Inside each fingertip of a robot hand, a link carries the touch sensor and the cover. From the end joint's axis, x runs to the tip and z to the nail. A 4 mm pin turns there in two 5.5 mm bushes, their flanges seated at y ±6.2. Between them lie the next link's 4.2 mm tongue and two coupler plates, out to y ±4.2. The plates hold a 2 mm pin at x 1.05, z −5.4, and load it with 64 N when the tip presses with 12 N at x 23. The next link's nose stops at x 6.2 on a face at z −3.4. The cover's feet stand at that level too, at x 8.8, y ±6.1, on M1.6 screws from below. The sensor's carrier lies underneath from x 4.6 on, flat at z −6.4, then rising at 13° through z −5.5 at x 13. The sensor's chip and lead come up through its window, from x 16.2 to 27.7 and y ±4, and the lead's clip, 2.4 mm square, is glued on top of the link at x 19.5, y −5.9. The cover leaves y ±7.9 and 34 mm ahead. Yearly need: 750.

Small bores in line and thin sections under load suit 7075-T6, milled from both sides and then from below and above.

A slot 8.6 mm wide takes the tongue and both coupler plates with 0.1 mm to spare on each side. The ears are 12.4 mm across, so the bush flanges seat on them. Beyond the ears the link widens to 15 mm, inside the cover's 15.8 mm. The coupler's pin runs in a 2.03 mm hole.

A floor up to 3 mm thick, from z −6.4 to −3.4, serves as the stop for the nose, the seat for the cover's feet and the clamp for the carrier. Ahead of x 16 only two arms remain, 3.2 mm wide and about 2.5 mm deep, which follow the carrier's 13° slope. At their root 12 N × 7 mm gives 84 N mm on 6.7 mm³, or 13 MPa.

CAD program (CadQuery, mm):

```python
"""Distal link."""

import math
import cadquery as cq

BEND = 75
TIP_REST = -9
TIP_PAD_X, TIP_PAD_Z, TIP_SLOPE = 13, -6, 13
CARRIER_Z = (-0.8, 0.5)  # the sensor's plate, about its seat
PAD_SCREW_Y = 6.1
DISTAL_SCREW_X = 8.8
COVER_BOSS_L = 4.2
LINK_Y = 7.5
EAR_Y = 6.2
FORK_Y = 4.3
DISTAL_FLOOR_Z, DISTAL_FLOOR_TOP_Z = -6.4, -3.4
EAR_R = 4.6
EYE_R = 1.9
DOWEL_D = 2
RUN = 0.03
BUSH_D = 5.5
LEAD_IN = 0.3
INSIDE_R = 1.55  # of milled corners
CRANK_R, CRANK_ANGLE = 5.5, 35  # the coupler's pivots, about the middle and the end joint
CLEARANCE = {1.6: 1.8, 2: 2.4, 2.5: 2.9, 3: 3.4}


def polar(r, degrees):
    return r * math.cos(math.radians(degrees)), r * math.sin(math.radians(degrees))


def tangent(a, b):
    """Where a belt leaves round a and meets round b. A round is (u, v, radius), the radius negative where the belt turns clockwise."""
    way = math.degrees(math.atan2(b[1] - a[1], b[0] - a[0]) - math.asin((b[2] - a[2]) / math.dist(a[:2], b[:2])))
    points = []
    for u, v, radius in (a, b):
        du, dv = polar(radius, way - 90)
        points.append((u + du, v + dv))
    return points


def belt(*rounds):
    """The outline, on XZ, of a belt that runs anticlockwise over rounds, the first of which has a radius."""
    runs = [tangent(a, b) for a, b in zip(rounds, rounds[1:] + rounds[:1])]
    outline = cq.Workplane("XZ").moveTo(*runs[0][0]).lineTo(*runs[0][1])
    for c, (start, end) in zip(rounds[1:], runs[1:]):
        if c[2]:
            outline = outline.tangentArcPoint(start, relative=False)
        outline = outline.lineTo(*end)
    return outline.tangentArcPoint(runs[0][0], relative=False).close()


def box(x0, x1, y0, y1, z0, z1):
    return cq.Workplane("XY").box(x1 - x0, y1 - y0, z1 - z0, centered=False).translate((x0, y0, z0))


TIP_CRANK = polar(CRANK_R, CRANK_ANGLE + BEND - 180 + TIP_REST)  # the coupler's front pivot, on the distal link
DISTAL_FLOOR_X = (4.5, 16)
DISTAL_EAR_END_X = 6.3
DISTAL_NOSE_X = 28


def cross_hole(d, x, z, half):
    """A hole along Y from -half to half, with a lead-in at each mouth."""
    r = d / 2
    return (
        cq.Workplane("XY", origin=(x, 0, z))
        .polyline([(0, -half), (r + LEAD_IN, -half), (r, LEAD_IN - half), (r, half - LEAD_IN), (r + LEAD_IN, half), (0, half)])
        .close()
        .revolve(360, (0, 0, 0), (0, 1, 0))
    )


def under_sensor(x):
    """Height of the distal link's sloping underside, on which the sensor's plate lies."""
    return TIP_PAD_Z + CARRIER_Z[1] / math.cos(math.radians(TIP_SLOPE)) + (x - TIP_PAD_X) * math.tan(math.radians(TIP_SLOPE))


DISTAL_NOSE = (DISTAL_NOSE_X - 1.5, -0.8, 1)
DISTAL_SEAT = [(DISTAL_SCREW_X + side * (COVER_BOSS_L / 2 + 0.05), DISTAL_FLOOR_TOP_Z + INSIDE_R, -INSIDE_R) for side in (1, -1)]

r = INSIDE_R
knee = TIP_PAD_X - (under_sensor(TIP_PAD_X) - DISTAL_FLOOR_Z) / math.tan(math.radians(TIP_SLOPE))
link = belt(
    (0, 0, EAR_R),
    (*TIP_CRANK, EYE_R),
    (4.4, DISTAL_FLOOR_Z - r, -r),
    (knee, DISTAL_FLOOR_Z, 0),
    (DISTAL_NOSE_X, under_sensor(DISTAL_NOSE_X), 0),
    DISTAL_NOSE,
    *DISTAL_SEAT,
).extrude(LINK_Y, both=True)

screw_holes = (
    cq.Workplane("XY", origin=(DISTAL_SCREW_X, 0, DISTAL_FLOOR_TOP_Z))
    .pushPoints([(0, -PAD_SCREW_Y), (0, PAD_SCREW_Y)])
    .circle(CLEARANCE[1.6] / 2)
    .extrude(-4)
)

result = (
    link
    .cut(box(-8, DISTAL_EAR_END_X, EAR_Y, LINK_Y, -9, 9))
    .cut(box(-8, DISTAL_EAR_END_X, -LINK_Y, -EAR_Y, -9, 9))
    .cut(box(-9, 32, -FORK_Y, FORK_Y, DISTAL_FLOOR_TOP_Z, DISTAL_FLOOR_TOP_Z + 10))
    .cut(box(-12, DISTAL_FLOOR_X[0], -FORK_Y, FORK_Y, -9, 0).edges("|Z").fillet(r))
    .cut(box(DISTAL_FLOOR_X[1], 36, -FORK_Y, FORK_Y, -9, 0).edges("|Z").fillet(r))
    .cut(cross_hole(BUSH_D, 0, 0, EAR_Y))
    .cut(cross_hole(DOWEL_D + RUN, *TIP_CRANK, EAR_Y))
    .cut(screw_holes)
)
```
